A dial in the head of a hand dispenser has to turn a cup deep in the grip. This piece links the two. Take the cup's rim as z = 0.

The cup has two keys standing up to z = 4, at radius 10.1 to 11.1 mm. The dial has two hanging from z = 56 down to 52, at radius 9.3 to 10.9 mm. In both pairs one key is 30° wide, centred at 0°, and the other 20° wide, centred at 150°.

Inside, a round collar of Ø19.4 slides between z = 4.4 and 14.9. Outside, rack teeth pass 11.7 mm from the axis, and the housing's bore has a radius of 11.3 mm. The dial's torque is about 60 N mm, and 125 N mm at worst. The cup may lag the dial by 2° at most. Dry, indoor use; 20,000 a year.

The job is a thin tube that turns beside other plastic parts without grease, so I mould it in acetal.

At the bottom its radius is 11.1 mm outside and 10.0 mm inside. That leaves 0.6 mm to the rack's teeth and still about 0.14 mm round the collar at its highest point. The 1.1 mm wall leans inwards by 0.6° over the full length, so the core draws out of the wide end.

The length is 55.3 mm, which leaves 0.7 mm under the dial, so the sleeve never lifts it.

Keyways, 4.2 mm deep, go right through the wall at both ends. Each is 0.8° wider than its key, so the two joints together lag by 1.6°. The unequal keys allow only one position. At 125 N mm one key carries about 12 N on 3.6 mm², which is 3.5 MPa.

The model, in CadQuery:

```python
"""Drive sleeve. Carries the dial's turn down to the cam."""

from math import radians, tan
import cadquery as cq

DRAFT = 0.6
SLOPE = tan(radians(DRAFT))
SHELF, SHELF_T = 95, 2.5
DIAL_Z = 169
KEYS, KEY_H = [(0, 30), (150, 20)], 4  # direction and width; they fit one way
CAM_Z = SHELF + SHELF_T
CAM_H = 15.5
SLEEVE_Z, SLEEVE_R, SLEEVE_WALL = CAM_Z + CAM_H, 11.1, 1.1
SLEEVE_L = DIAL_Z - 0.7 - SLEEVE_Z


def sector(r0, r1, z0, z1, direction, width):
    """A piece of a ring about Z, centred on a direction."""
    return (
        cq.Workplane("XZ")
        .polyline([(r0, z0), (r1, z0), (r1, z1), (r0, z1)])
        .close()
        .revolve(width, (0, 0, 0), (0, 1, 0))
        .rotate((0, 0, 0), (0, 0, 1), direction - width / 2)
    )


top_r = SLEEVE_R - SLEEVE_L * SLOPE
sleeve = (
    cq.Workplane("XZ")
    .polyline([
        (SLEEVE_R - SLEEVE_WALL, 0),
        (SLEEVE_R, 0),
        (top_r, SLEEVE_L),
        (top_r - SLEEVE_WALL, SLEEVE_L),
    ])
    .close()
    .revolve(360, (0, 0, 0), (0, 1, 0))
)
for direction, width in KEYS:
    for z in (0, SLEEVE_L - KEY_H - 0.2):
        sleeve = sleeve.cut(
            sector(SLEEVE_R - 3, SLEEVE_R + 1, z, z + KEY_H + 0.2, direction, width + 0.8)
        )

result = sleeve
```
